In a drone's camera stabiliser, this arm hangs from the yaw motor and carries the roll motor. Origin: where the axes cross; y forward, z up, in mm.
- Both motors: 28 across, 8 bore, four M2.5 threads on a 19 circle.
- The yaw motor's turning face looks down at z 69. The roll motor's back is at y -61, its axis along y.
- A fixed 6 mm post at y 18 ends at z 66. It must stop the arm 93° to each side.
- The roll motor's own stop post stands on the arm at y -61, z -18, on an M3 screw.
- Three 1.5 leads and one of 1 run from the yaw bore to behind the roll motor, protected.
- A cover at z 62 to 63 leaves a 38 wide notch round the yaw axis, open to the front, where the assembled stabiliser slides in. The tilted camera reaches z 48 there.
- About 200 g hangs on the roll motor; landings give 9 g. The arm must be stiff, or the picture shakes.
- 200 a year.

Stiffness and square motor seats matter most, so the arm is milled from one block of 6061, both seats first, and then anodised.

Under the yaw motor is a hollow hub, 28 mm across, with a 1.5 mm wall and a 3 mm floor for the screws. It ends at z 51, above the camera's reach, and passes the cover's notch. Two lugs level with the floor reach out 20 mm and meet the fixed post.

From the hub an 11 mm square strut slopes down at 30° to the roll motor. Its 8 mm bore opens into the hub, so the leads run inside. At 9 g the load is 0.2 × 88 = 18 N, which bends the strut with at most 18 × 61 / 185 = 6 MPa; the section is there for stiffness.

The roll seat is 4 mm thick, with a rib up to the strut's end and an ear below for the next stop post.

The model, in CadQuery:

```python
"""Yaw arm. A hollow hub under the yaw motor, and a bored strut that slopes down to the back of the roll motor."""

from math import acos, atan, cos, hypot, radians, sin, tan
import cadquery as cq

FRONT_Z = 155
CLEAR = {2: 2.2, 2.5: 2.7, 3: 3.4}
BLOCK_OUT = 15
DECK_Z = FRONT_Z - BLOCK_OUT
STANDOFF_D = 6
DAMPER_H = 10
CAMERA_Z = 65
SERVO_D = 28
SERVO_L = 16
SERVO_BORE = 8
SERVO_PCD = 19
SERVO_HOLE = 2.9
ROLL_FACE, YAW_FACE = 45, DECK_Z + DAMPER_H - SERVO_L - CAMERA_Z  # the faces of the rotors, from where the axes meet
YOKE_T = 4
YOKE_R = 12.5
SEAT_FILLET = 3.2
PROFILE_FILLET = 5.2
YAW_HUB_Z, YAW_HUB_WALL, YAW_HUB_FLOOR = 51, 1.5, 3
STRUT, STRUT_BORE, STRUT_AT, STRUT_END, RIB_FOOT = 11, 8, 26.5, 10, 9.5  # the square strut, bored for the leads; its axis crosses the roll motor's back at z = STRUT_AT
YAW_SLOPE = 30
STOP_AT = 18
STOP_EAR = 4.5
STOP_LUG = (20, 4)
YAW_POST, YAW_SWING = 90, 93  # the stop post's angle, and the range to each side

ROLL_BACK = ROLL_FACE + SERVO_L


def servo_holes(plane, depth):
    return (
        cq.Workplane(plane)
        .circle(SERVO_BORE / 2)
        .polarArray(SERVO_PCD / 2, 45, 360, 4)
        .circle(SERVO_HOLE / 2)
        .extrude(depth)
    )


def flanks(reach, half):
    """The tangents from a motor's seat to a width of two halves, so far along x."""
    leaving = atan(half / reach) + acos(YOKE_R / hypot(reach, half))
    x, y = YOKE_R * cos(leaving), YOKE_R * sin(leaving)
    return [(x, -y), (reach, -half), (reach, half), (x, y)]


def on_strut(back, slope, u, across=0.0):
    """In an arm's profile, u along the axis of the motor that it carries and v away from it: the point at u on a line so far outside the strut's axis."""
    return u, STRUT_AT + (back - u) * tan(radians(slope)) + across / cos(radians(slope))


def strut_end(back, slope, across=0.0):
    c, s = cos(radians(slope)), sin(radians(slope))
    return back + STRUT_END * c + across * s, STRUT_AT - STRUT_END * s + across * c


def elbow(back, slope):
    """The profile round the strut's end, down its rib and round the motor's seat."""
    foot = -STOP_AT - STOP_EAR
    return [
        strut_end(back, slope, STRUT / 2),
        strut_end(back, slope, -STRUT / 2),
        (back + YOKE_T, RIB_FOOT),
        (back + YOKE_T, foot),
        (back, foot),
        on_strut(back, slope, back, -STRUT / 2),
    ]


YAW_PROFILE = cq.Plane((0, 0, 0), (0, -1, 0), (-1, 0, 0))

radius, reach = SERVO_D / 2, 2 * STOP_AT
face = cq.Plane((0, 0, YAW_FACE), (1, 0, 0), (0, 0, 1))
roll = cq.Plane((0, -ROLL_BACK, 0), (0, 0, 1), (0, 1, 0))

# The arm's side profile
armpit = on_strut(ROLL_BACK, YAW_SLOPE, radius + 1, STRUT / 2)
throat = (
    ROLL_BACK - (YAW_HUB_Z - on_strut(ROLL_BACK, YAW_SLOPE, ROLL_BACK, -STRUT / 2)[1]) / tan(radians(YAW_SLOPE)),
    YAW_HUB_Z,
)
end = elbow(ROLL_BACK, YAW_SLOPE)
inside_corners = [armpit, end[2], end[-1], throat]
profile = (
    cq.Workplane(YAW_PROFILE)
    .workplane(offset=-reach)
    .polyline([(-reach, YAW_FACE), (armpit[0], YAW_FACE), armpit, *end, throat, (-reach, YAW_HUB_Z)])
    .close()
    .extrude(2 * reach)
    .edges("|X")
    .filter(lambda e: any(hypot(-e.Center().y - u, e.Center().z - v) < 0.01 for u, v in inside_corners))
    .fillet(PROFILE_FILLET)
)

# On the face of the yaw rotor, with the arm's neck, and a lug that meets the stop post at each end of the range
depth = YAW_FACE - RIB_FOOT
neck = cq.Workplane(face).center(0, -ROLL_BACK).rect(STRUT, 2 * ROLL_BACK).extrude(-depth)
lug = (
    cq.Workplane(face)
    .center(STOP_LUG[0] / 2, -(STANDOFF_D + STOP_LUG[1]) / 2)
    .rect(*STOP_LUG)
    .extrude(-depth)
    .edges("|Z")
    .fillet(1.5)
    .rotate((0, 0, 0), (0, 0, 1), YAW_POST - YAW_SWING)
)
arm = (
    cq.Workplane(face)
    .circle(radius)
    .extrude(-depth)
    .union(neck)
    .union(lug)
    .union(lug.mirror("YZ"))
    # rounds the inside corners
    .edges("|Z")
    .filter(lambda e: abs(hypot(e.Center().x, e.Center().y) - radius) < 0.01 and e.Center().y < -1)
    .fillet(SEAT_FILLET)
)

# under the lugs
under = (
    cq.Workplane("XY", origin=(0, 0, YAW_FACE - YAW_HUB_FLOOR))
    .pushPoints([(radius + reach / 2, 0), (-radius - reach / 2, 0)])
    .rect(reach, reach)
    .extrude(-YAW_FACE)
)
arm = arm.cut(under).intersect(profile)

# On the back of the roll motor, with an ear for the stop post
ear = [(-x, y) for x, y in flanks(STOP_AT + STOP_EAR / 2, STOP_EAR * sin(radians(60)))]
seat = (
    cq.Workplane(roll)
    .circle(YOKE_R)
    .extrude(-YOKE_T)
    .union(cq.Workplane(roll).polyline(flanks(STRUT_AT, STRUT / 2)).close().extrude(-YOKE_T))
    .union(cq.Workplane(roll).polyline(ear).close().extrude(-YOKE_T))
    .union(cq.Workplane(roll).center(-STOP_AT, 0).circle(STOP_EAR).extrude(-YOKE_T))
    .cut(servo_holes(roll, -YOKE_T))
    .cut(cq.Workplane(roll).center(-STOP_AT, 0).circle(CLEAR[3] / 2).extrude(-YOKE_T))
)

# The hub's hollow, and the strut's bore from its end
hollow = (
    cq.Workplane("XY", origin=(0, 0, YAW_FACE - YAW_HUB_FLOOR))
    .circle(radius - YAW_HUB_WALL)
    .extrude(-YAW_FACE)
)
mouth = strut_end(ROLL_BACK, YAW_SLOPE)
bore = (
    cq.Workplane(
        cq.Plane((0, -mouth[0], mouth[1]), (1, 0, 0), (0, cos(radians(YAW_SLOPE)), sin(radians(YAW_SLOPE))))
    )
    .circle(STRUT_BORE / 2)
    .extrude(69)
)

result = arm.union(seat).cut(hollow).cut(servo_holes(face, -YAW_HUB_FLOOR)).cut(bore)
```
